Design the sliding lid of a wooden keepsake box. It slides in over the front board, which is 96 mm high, and stops against the back board, 244.5 mm from the front face.

Each side board has a groove for it: 3.2 mm wide, 2.7 mm deep, from 96.3 to 99.5 mm above the bottom. The inner faces of the sides are 162 mm apart. The sides are 102.5 mm high, and the lid shouldn't stand above them. The box lives in heated rooms all year, and the lid must neither jam in damp weather nor drop out of a groove in dry weather. 300 a year.

Wood moves across its grain, so the grain runs along the lid and the freedom goes into its width. The groove floors are 162 + 2 × 2.7 = 167.4 mm apart, and the lid is 166.4 mm wide. That leaves 1 mm for the pine to swell, 0.6% of its width; whether that is enough in a damp season is to be tested. Pushed hard to one side, the lid still has 1.7 mm in the other groove.

A board thin enough for the grooves would be weak over 162 mm. So the lid is 5 mm thick and has a rebate along each long edge, 3.2 mm wide, which leaves a 2.7 mm tongue. The tongue has 0.5 mm of play in the groove. The thick middle is 160 mm wide and stands between the sides, with its top about 1 mm below their edges.

The length is 244.5 mm, so the lid meets the back board just as its end comes level with the front. It is sawn from board, and the two rebates are its only machining.

The part in CadQuery (millimetres):

```python
"""Box lid."""

import cadquery as cq

BOX_L = 250
BOX_H = 173
BOARD_T, LID_T = 5.5, 5
SOCKET_W = 3.2
GROOVE_W = SOCKET_W
GROOVE_DEPTH = 2.7
LID_W, LID_L, LID_TONGUE, LID_REBATE = BOX_H - 2 * (BOARD_T - GROOVE_DEPTH) - 1, BOX_L - BOARD_T, GROOVE_W - 0.5, GROOVE_DEPTH + 0.5

rebates = (
    cq.Workplane("XY")
    .workplane(offset=LID_TONGUE)
    .pushPoints([(0, 0), (LID_W - LID_REBATE, 0)])
    .box(LID_REBATE, LID_L, LID_T, centered=False)
)
lid = cq.Workplane("XY").box(LID_W, LID_L, LID_T, centered=False).cut(rebates)

result = lid
```
